Please design the frame member that carries the inner end of the load lock on a vacuum coating machine. We build 25 machines a year, with one member each.

It spans front to back between two top rails, whose inner faces are 890 mm apart and whose tops are level. Take the front rail's inner face and that top level as datum.

Two lock legs, 24 mm across and tapped M8 from below, stand over 2 mm shims on the member's top, at 245 and 725 mm on its centre line. Each brings up to 800 N. Their screws go in from underneath, with 13 mm heads. The lock is positioned by the chamber, not by the frame, so each screw needs 1 mm of float all round.

Below, a valve's bonnet is drawn out sideways for service, between 169 and 461 mm. Its top edge passes 32 mm under the datum, and must not touch.

The bonnet decides how this beam lies. Box section of 51 x 25 x 3 mm, laid flat, reaches 25 mm down and leaves 7 mm over the bonnet. On edge it would reach 51 mm and block it.

I saw it from mild steel S235 to 890 mm, weld it between the top rails and powder coat it with the frame.

At each leg the top wall has a 10 mm hole, which gives an M8 screw its 1 mm of float. The bottom wall has a 15 mm hole in line, so the 13 mm head passes through and bears on the underside of the top wall. The screw then clamps only the top wall and the shim, and can't crush the tube.

The largest moment is at the first leg: 728 N x 0.245 m = 178 N m. With both holes taken off, the section there sees about 78 MPa, a third of yield.

CAD program (FreeCAD, mm):

```python
"""Lock cross rail. Lies flat, so that the gate valve's bonnet draws out under it.

y runs back from the front rail's inner face; z = 0 is the underside, 25 below the rails' tops."""

import FreeCAD as App
import Part
from FreeCAD import Vector


DEPTH = 940
MID = DEPTH / 2
RAIL_W, RAIL_H, RAIL_WALL, RAIL_R = 25, 51, 3, 4
LOCK_LEG_Y = (-200, 280)
LEG_HOLE = 10


def bore(shape, d, a, b, at):
    return shape.cut([Part.makeCylinder(d / 2, b - a, Vector(x, y, a)) for x, y in at])


def prism(u0, u1, v0, v1, length, r):
    """A bar along Y with its long edges rounded."""
    bar = Part.makeBox(u1 - u0, length, v1 - v0, Vector(u0, 0, v0))
    return bar.makeFillet(r, [e for e in bar.Edges if e.BoundBox.YLength > length / 2])


def frame_tube(w, h, length):
    outside = prism(0, w, 0, h, length, RAIL_R)
    inside = prism(RAIL_WALL, w - RAIL_WALL, RAIL_WALL, h - RAIL_WALL, length, RAIL_R - RAIL_WALL)
    return outside.cut(inside)


def lock_rail(start, wide=RAIL_W, high=RAIL_H):
    """The screws of the lock's legs bear on the top wall; their heads pass the bottom one."""
    legs = [(wide / 2, MID + y - start) for y in LOCK_LEG_Y]
    rail = frame_tube(wide, high, DEPTH - 2 * start)
    rail = bore(rail, LEG_HOLE, high - RAIL_WALL, high, legs)
    return bore(rail, 15, 0, RAIL_WALL, legs)


result = lock_rail(RAIL_W, RAIL_H, RAIL_W)
Part.show(result)
```
